The base carries a bench robot's shoulder and houses its connections. Datum: shoulder axis x = y = 0, bench z = 0, rear +y.

- Bench: four M8 bolts on a 150 mm square; two Ø6 pins at (±55, −77).
- Shoulder unit: Ø156 flange at z 287, Ø127.9 spigot 8 deep, eight M6 on Ø141 from 0°, Ø5 pin at (65.1, −27.0). Its motor hangs to z 192; a Ø110 assembly must come out downward.
- Plate closing that exit: Ø136 × 2, four M4 on Ø124 at 45°, clear of the bench.
- Front hatch: 89 × 92 × 2 on y −64, centred at z 93, M4 on 79 × 80.
- Connector plate: 114 × 260 × 2 on y 118, centred at z 146; M4 at x ±51, z 23, 146 and 269. Its fittings reach 43 to each side.
- Earth screw: M4 at (0, 62), inside.
- Loads: 137 N m about z, 83 N m tilting.
- Dry hall; 1,500 a year.

A hollow column with a connector box behind it needs a core, and 1,500 a year suits a sand pattern. The base is cast in A356 on its side, parted on the plane x = 0, with 1° of draft and one core for column and box.

The walls are 7 mm. Behind the hatch the wall is 9 mm, so that its M4 screws find thread. The floor is 15 mm thick with a 112 mm hole, which lets the 110 mm motor assembly out. A recess 5 mm deep keeps the closing plate and its screw heads off the bench.

The shoulder's 137 N m puts 137 / (4 × 0.106) = 323 N across each foot bolt. The bolts stand on lands milled to 16.5 mm in the 18 mm foot, because the cast surface is drafted and scatters.

The neck is bored to 128 mm for the spigot. The box's window is 88 × 232 mm, which passes the connector plate's fittings. The underside and the box's face are chamfered 1 mm, since their edges meet rough cast flanks.

The model, in CadQuery:

```python
"""Base."""

import math
import cadquery as cq

PITCH = {3: 0.5, 4: 0.7, 5: 0.8, 6: 1, 8: 1.25}
CORE = {3: 2.5, 4: 3.3, 5: 4.2, 6: 5, 8: 6.8}
THREAD = {3: 9, 4: 10, 5: 10, 6: 14, 8: 12.5}
EDGE_BREAK, CAST_BREAK = 0.5, 1  # chamfers on the milled edges that a hand meets; the larger where the flank is as cast and scatters
SHEET = 2
DOWEL_D = 5
DOWEL_DEPTH = 7
DOWEL_PRESS = 4.98
FOOT_W, FOOT_H, FOOT_R, FOOT_EDGE, FOOT_FILLET = 180, 18, 15, 2.5, 4
FOOT_SEAT, FOOT_LAND, FOOT_LAND_R, FOOT_LAND_END_R = 16.5, 60.5, 7, 4  # milled lands under the bolts, and the radii in which they run out
FOOT_BOLTS, FOOT_HOLE = 150, 11  # square and clearance holes of the four M8 x 30 hold-down bolts, which go 12 mm into the bench
FOOT_DOWEL_D, FOOT_DOWELS = 6, [(-55, -77), (55, -77)]  # H7 locating holes
COLUMN_R, COLUMN_H, COLUMN_EDGE, CAST_WALL, CAST_DRAFT = 79, 287, 2, 7, 1
NECK_D, NECK_Z = 128, 274  # seat of the shoulder ring
BOX_W, BOX_Y, BOX_H = 120, 118, 284  # connector box behind the column
BOX_WINDOW, BOX_WINDOW_Z, BOX_RIM, BOX_FLOOR = (88, 232), 146, 14, 22
HATCH_H = 92
HATCH_SEAT = 93
HATCH_Y = -64
HATCH_Z = 93
HATCH_SCREWS = (79, 80)
HATCH_WINDOW = 64
HATCH_WALL = 9
HATCH_SLOPE = 10
FLOOR_T, FLOOR_HOLE, FLOOR_SEAT, FLOOR_SINK, FLOOR_PCD = 15, 112, 138, 5, 124  # the shoulder motor comes out through the floor in its housing
BASE_EARTH = (0, FLOOR_PCD / 2)
PLATE_SCREWS = (102, 123)
RING_PCD = 141
RING_DOWEL_ANGLE = 112.5


def tan(degrees):
    return math.tan(math.radians(degrees))


def polar(r, degrees):
    return r * math.cos(math.radians(degrees)), r * math.sin(math.radians(degrees))


def bolt_circle(pcd, count, start=0.0):
    return [polar(pcd / 2, start + k * 360 / count) for k in range(count)]


def corners(size):
    return [(i * size[0] / 2, j * size[1] / 2) for i, j in ((-1, -1), (1, -1), (1, 1), (-1, 1))]


RING_DOWEL = polar(RING_PCD / 2, RING_DOWEL_ANGLE)
RING_SCREWS = bolt_circle(RING_PCD, 8)
PLATE_SCREW_SPOTS = [(i * PLATE_SCREWS[0] / 2, j * PLATE_SCREWS[1]) for j in (-1, 0, 1) for i in (-1, 1)]
HATCH_FACE = cq.Plane((0, HATCH_Y, HATCH_Z), (1, 0, 0), (0, -1, 0))
PLATE_FACE = cq.Plane((0, BOX_Y, BOX_WINDOW_Z), (-1, 0, 0), (0, 1, 0))


def section(points):
    """A round piece, from the (radius, z) points of its half section."""
    return cq.Workplane("XZ").polyline(points).close().revolve(360, (0, 0, 0), (0, 1, 0))


def rounded(length, width, radius):
    return cq.Sketch().rect(length, width).vertices().fillet(radius)


def drill(plane, spots, d, depth):
    """Holes into the face that plane lies on."""
    return cq.Workplane(plane).pushPoints(spots).circle(d / 2).extrude(-depth)


def tap(plane, spots, d):
    """Blind threads, drilled two pitches deeper."""
    depth = THREAD[d]
    return drill(plane, spots, d, depth).union(drill(plane, spots, CORE[d], depth + 2 * PITCH[d]))


def ream(plane, spots, d, depth):
    """Blind dowel holes, drilled a little deeper."""
    return drill(plane, spots, d, depth).union(drill(plane, spots, DOWEL_D - 0.2, depth + 1))


def flipped(spots):
    """The same places, as a plane that looks down sees them."""
    return [(x, -y) for x, y in spots]


def crowned(half, low, high, rear, front, radius):
    """A block that is drafted from x = 0 to x = +-half; low, high, rear and front hold at those two ends."""
    grow = half * tan(CAST_DRAFT)
    middle = cq.Plane((0, (rear + front) / 2, (low + high) / 2), (0, 1, 0), (1, 0, 0))
    outlines = [
        rounded(rear - front + 2 * g, high - low + 2 * g, radius + g).moved(cq.Location(cq.Vector(0, 0, x)))
        for x, g in ((-half, 0), (0, grow), (half, 0))
    ]
    return cq.Workplane(middle).placeSketch(*outlines).loft(ruled=True)


def base_outside():
    """The casting's skin, between its three machined faces."""
    foot = (
        crowned(FOOT_W / 2 + 1, -20, FOOT_H, FOOT_W / 2 - 1, 1 - FOOT_W / 2, 3)
        .intersect(cq.Workplane(origin=(0, 0, -20)).placeSketch(rounded(FOOT_W, FOOT_W + 2, FOOT_R)).extrude(60))
        .edges()
        .filter(lambda edge: edge.Center().z > FOOT_H - 0.1 and abs(edge.Center().x) > FOOT_W / 2 - FOOT_R)
        .fillet(FOOT_EDGE)
    )
    # the column, flared into the foot
    profile = (
        cq.Sketch()
        .polygon([(0, -20), (COLUMN_R + 6, -20), (COLUMN_R + 6, FOOT_H - 1), (COLUMN_R, FOOT_H + 2), (COLUMN_R, COLUMN_H), (0, COLUMN_H), (0, -20)])
        .vertices(cq.selectors.NearestToPointSelector((COLUMN_R, FOOT_H + 2, 0)))
        .fillet(FOOT_FILLET)
    )
    column = cq.Workplane("XZ").placeSketch(profile).revolve(360, (0, 0, 0), (0, 1, 0))
    return (
        foot.union(crowned(BOX_W / 2, -20, BOX_H - 1, BOX_Y + 20, 0, 5))
        .union(column)
        .intersect(cq.Workplane(origin=(0, BOX_Y - 150, 0)).box(300, 300, COLUMN_H, centered=(True, True, False)))
    )


def base_core():
    """The hollow of column and box, with its four openings."""
    inner, neck = COLUMN_R - CAST_WALL, NECK_D / 2
    hollow = section([
        (0, -30), (FLOOR_HOLE / 2, -30), (FLOOR_HOLE / 2, FLOOR_T), (inner - 5, FLOOR_T), (inner, FLOOR_T + 5),
        (inner, NECK_Z - 12), (neck, NECK_Z), (neck, COLUMN_H + 40), (0, COLUMN_H + 40),
    ])
    hatch_wall = (
        cq.Workplane(HATCH_FACE).workplane(offset=-HATCH_WALL)
        .placeSketch(rounded(2 * COLUMN_R, HATCH_H + 24, 5)).extrude(30)
    )
    depth = BOX_Y - BOX_RIM - 20
    box = (
        cq.Workplane(origin=(0, BOX_Y - BOX_RIM - depth / 2, BOX_FLOOR))
        .box(BOX_W - 2 * CAST_WALL, depth, BOX_H - CAST_WALL - BOX_FLOOR, centered=(True, True, False))
        .edges().fillet(4)
    )
    box_window = cq.Workplane(PLATE_FACE).workplane(offset=-20).placeSketch(rounded(*BOX_WINDOW, 8)).extrude(50)
    hatch_window = cq.Workplane(HATCH_FACE).workplane(offset=-20).placeSketch(rounded(HATCH_WINDOW, HATCH_WINDOW, 8)).extrude(65)
    return hollow.cut(hatch_wall).union(box).union(box_window).union(hatch_window)


def hatch_recess():
    """The cast flat in the column, with its sloping upper and lower ends; the hatch's seat is milled into it."""
    def outline(x):
        grow = abs(x) * tan(CAST_DRAFT)
        floor, half, rise = SHEET + 0.7 - grow, HATCH_SEAT / 2 - 0.7 + grow, 20 * tan(HATCH_SLOPE)
        points = [(floor, -half), (floor + 20, -half - rise), (floor + 20, half + rise), (floor, half)]
        return cq.Wire.makePolygon([cq.Vector(x, HATCH_Y - out, HATCH_Z + z) for out, z in points], close=True)
    return cq.Workplane(obj=cq.Solid.makeLoft([outline(x) for x in (-60, 0, 60)], True))


def washer_land(x, y):
    """What is milled off the foot's corner for a bolt's washer; x and y are the middle of the cut."""
    return (
        cq.Workplane(cq.Plane((x, y, FOOT_SEAT + 10), (1, 0, 0), (0, 1, 0)))
        .placeSketch(rounded(40, 20, FOOT_LAND_R))
        .extrude(20, both=True)
        .faces("<Y" if y > 0 else ">Y").edges().fillet(FOOT_LAND_END_R)
    )


def plain_outline(face):
    """A face's outline in lines and arcs."""
    def plain(edge):
        start, end = [vertex.Center() for vertex in edge.Vertices()]
        if edge.Length() - (end - start).Length < 1e-4:
            return cq.Edge.makeLine(start, end)
        return cq.Edge.makeThreePointArc(start, edge.positionAt(0.5), end)
    return cq.Wire.assembleEdges([plain(edge) for edge in face.outerWire()])


def outline_chamfer(face, size):
    """What a chamfer takes off round a face's outline, with a margin outside it."""
    inward, wire = face.normalAt() * -1, plain_outline(face)
    ring = cq.Solid.extrudeLinear(wire.offset2D(2 * size)[0], [], inward * (2 * size))
    kept = cq.Solid.makeLoft(
        [wire.offset2D(grow, "intersection")[0].translate(inward * (size + grow)) for grow in (-size, size)], True
    )
    return cq.Workplane(obj=ring).cut(cq.Workplane(obj=kept))


top = cq.Plane((0, 0, COLUMN_H), (1, 0, 0), (0, 0, 1))
bottom = cq.Plane((0, 0, 0), (1, 0, 0), (0, 0, -1))

skin = base_outside()
base = (
    skin
    .cut(outline_chamfer(skin.faces("<Z").val(), CAST_BREAK))
    .cut(outline_chamfer(skin.faces(">Y").val(), CAST_BREAK))
    .faces(">Z").edges().fillet(COLUMN_EDGE)
    .cut(base_core())
    .cut(hatch_recess())
    .cut(cq.Workplane(HATCH_FACE).rect(2 * COLUMN_R, HATCH_SEAT).extrude(20))
    .cut(section([(0, COLUMN_H - 1), (NECK_D / 2, COLUMN_H - 1), (NECK_D / 2 + 1, COLUMN_H), (0, COLUMN_H)]))
)
for x, y in corners((2 * FOOT_LAND + 40, 2 * FOOT_LAND + 40)):
    base = base.cut(washer_land(x, y))

base = (
    base
    .cut(drill(bottom, corners((FOOT_BOLTS, FOOT_BOLTS)), FOOT_HOLE, 25))
    .cut(drill(bottom, flipped(FOOT_DOWELS), FOOT_DOWEL_D, 25))
    .cut(drill(bottom, [(0, 0)], FLOOR_SEAT, FLOOR_SINK))
    .faces("<Z").edges("%CIRCLE").edges(cq.selectors.RadiusNthSelector(-1)).chamfer(EDGE_BREAK)
    .cut(drill(bottom, bolt_circle(FLOOR_PCD, 4, 45) + flipped([BASE_EARTH]), 4, FLOOR_T + 1))
    .cut(tap(top, RING_SCREWS, 6))
    .cut(ream(top, [RING_DOWEL[::-1]], DOWEL_PRESS, DOWEL_DEPTH))
    .cut(drill(HATCH_FACE, corners(HATCH_SCREWS), 4, HATCH_WALL + 1))
    .cut(tap(PLATE_FACE, PLATE_SCREW_SPOTS, 4))
)

result = base
```
